Folding a vacuum's brush arm takes a part that joins a one-way clutch to the arm and also guides its push-push latch. The clutch is a drawn cup, 8 mm across and 6 mm long, on a 4 mm shaft. When it locks, the part turns clockwise and pushes a dog on the arm's hub, between radii 6.2 and 10 mm, with 30 N.

The latch follower is a 1 mm wire tip on a 9.4 mm link, whose pivot stands 11.9 mm from the shaft and 26° anticlockwise of the dog's pushed face at home. The tip ends 0.75 mm above the part's underside, and the link passes 3.1 mm above it. The latch must hold at home, release on a second push 14° beyond, and follow 60° of outward swing. It holds 4.4 N for months and 35.5 N when the brush jams. From 3.5 mm up, a gear leaves only 5 mm of radius. We build 500,000 a year.

Months under latch load rule out a plastic that creeps, and the latch track is too intricate to machine at this volume. Die-cast zinc forms it directly. Only the clutch seat and the shaft land are reamed afterwards, in line.

The hub tapers from 9.55 to 9.4 mm, so it passes under the gear's 5 mm radius limit and still leaves 0.7 mm round the clutch. The seat is 7.98 mm for a light press. An 0.8 mm land, bored 4.03 mm, runs on the shaft and centres the part. Alone it would let the part tip by 2°, but the clutch's cage above it, with 0.06 mm of play on the shaft, holds that to about 0.4°.

A 105° cam, 10 mm in radius and 1.9 mm thick, pushes the dog with one end. Its heart-shaped groove is 1.2 mm wide and deep, which gives the wire 0.2 mm of play and 0.05 mm over the floor. The tip enters at radius 5.7 mm, rests in a notch at 7.8 and leaves at 8.8. In the notch, 35.5 N on about 1.15 mm² is 31 MPa.

The model, in CadQuery:

```python
"""Clutch carrier. A hub round the roller clutch, with a land that runs on the shaft, and the latch's cam."""

import math
import cadquery as cq


def polar(radius, angle, about=(0, 0)):
    return (about[0] + radius * math.cos(math.radians(angle)), about[1] + radius * math.sin(math.radians(angle)))


def bearing(start, end):
    """The direction from one point to another, in degrees."""
    return math.degrees(math.atan2(end[1] - start[1], end[0] - start[0]))


def crossing(a, from_a, b, from_b):
    """The point at these distances from a and b, on the right of the line from a to b."""
    span = math.dist(a, b)
    corner = math.acos((from_a**2 + span**2 - from_b**2) / (2 * from_a * span))
    return polar(from_a, bearing(a, b) - math.degrees(corner), a)


RIB_DRAFT = 0.6
LEAD_IN = 0.3
PIN_PRESS = 0.02
RUN = 0.2  # play of the link's wire in the groove
PIVOT = (0, 0)
HOME_ANGLE = -47
SWING = 60
OVER_TRAVEL = 14
CLUTCH_SEAT_D = 4.0
ROLLER_CLUTCH_D = 8.0
ROLLER_CLUTCH_H = 6.0
CARRIER_HUB_D = 9.4
CARRIER_LAND = 0.8
LAND_PLAY = 0.03
CAM_R = 10.0
CAM_T = 1.9
CAM_FROM = 140
CAM_TO = 245
LINK_POST = polar(11.9, 119)
LINK_L = 9.4
LINK_WIRE = 1.0
GROOVE_W = LINK_WIRE + RUN
GROOVE_DEPTH = 1.2
WAY_IN, FIRST_TURN_R, NOTCH_R, WAY_OUT = 5.7, 6.8, 7.8, 8.8
GROOVE_END = -OVER_TRAVEL - 2
HEART = [  # the tip's way: the carrier's turn from home, and the radius at which the tip then stands
    (SWING + 1, WAY_IN), (-5, WAY_IN), (-11, FIRST_TURN_R), (GROOVE_END, FIRST_TURN_R),  # first pulse
    (-5.5, FIRST_TURN_R), (0, NOTCH_R),  # the spring draws the notch onto the tip
    (-5, NOTCH_R), (-10, WAY_OUT), (GROOVE_END, WAY_OUT),  # second pulse
    (8, WAY_OUT), (34, WAY_IN),  # the spring swings the arm out
]


def fan(inner, outer, start, end, bottom, height):
    """A part of a ring, between two angles."""
    middle = (start + end) / 2
    return (
        cq.Workplane("XY", origin=(0, 0, bottom))
        .moveTo(*polar(inner, start))
        .lineTo(*polar(outer, start))
        .threePointArc(polar(outer, middle), polar(outer, end))
        .lineTo(*polar(inner, end))
        .threePointArc(polar(inner, middle), polar(inner, start))
        .close()
        .extrude(height)
    )


def bar(start, end, width, bottom, height):
    return (
        cq.Workplane("XY", origin=(0, 0, bottom))
        .center((start[0] + end[0]) / 2, (start[1] + end[1]) / 2)
        .slot2D(math.dist(start, end) + width, width, bearing(start, end))
        .extrude(height)
    )


def link_tip(radius):
    """Where the link's tip stands in the case, at that distance from the pivot."""
    return crossing(LINK_POST, LINK_L, PIVOT, radius)


def heart_groove():
    bottom = CAM_T - GROOVE_DEPTH
    stations = [(radius, bearing(PIVOT, link_tip(radius)) - HOME_ANGLE - turn) for turn, radius in HEART]
    ends = [polar(*station) for station, (turn, _) in zip(stations, HEART) if turn in (HEART[0][0], GROOVE_END)]
    groove = cq.Workplane("XY", origin=(0, 0, bottom)).pushPoints(ends).circle(GROOVE_W / 2).extrude(GROOVE_DEPTH)
    for (radius, start), (next_radius, end) in zip(stations, stations[1:]):
        if radius == next_radius:
            inner, outer = radius - GROOVE_W / 2, radius + GROOVE_W / 2
            groove = groove.union(fan(inner, outer, min(start, end), max(start, end), bottom, GROOVE_DEPTH))
        else:
            groove = groove.union(bar(polar(radius, start), polar(next_radius, end), GROOVE_W, bottom, GROOVE_DEPTH))
    return groove


top = CARRIER_LAND + ROLLER_CLUTCH_H
hub_r = (CARRIER_HUB_D + 0.15) / 2
clutch_r = (ROLLER_CLUTCH_D - PIN_PRESS) / 2
land_r = (CLUTCH_SEAT_D + LAND_PLAY) / 2

cam = fan(CLUTCH_SEAT_D, CAM_R, CAM_FROM, CAM_TO, 0, CAM_T).edges("|Z").fillet(0.5)
hub = (
    cq.Workplane("XZ")
    .polyline([
        (land_r, 0),
        (hub_r, 0),
        (hub_r - top * math.tan(math.radians(RIB_DRAFT)), top),
        (clutch_r + LEAD_IN / 2, top),
        (clutch_r, top - LEAD_IN / 2),
        (clutch_r, CARRIER_LAND),
        (land_r, CARRIER_LAND),
    ])
    .close()
    .revolve(360, (0, 0), (0, 1))
)

result = hub.union(cam).cut(heart_groove())
```
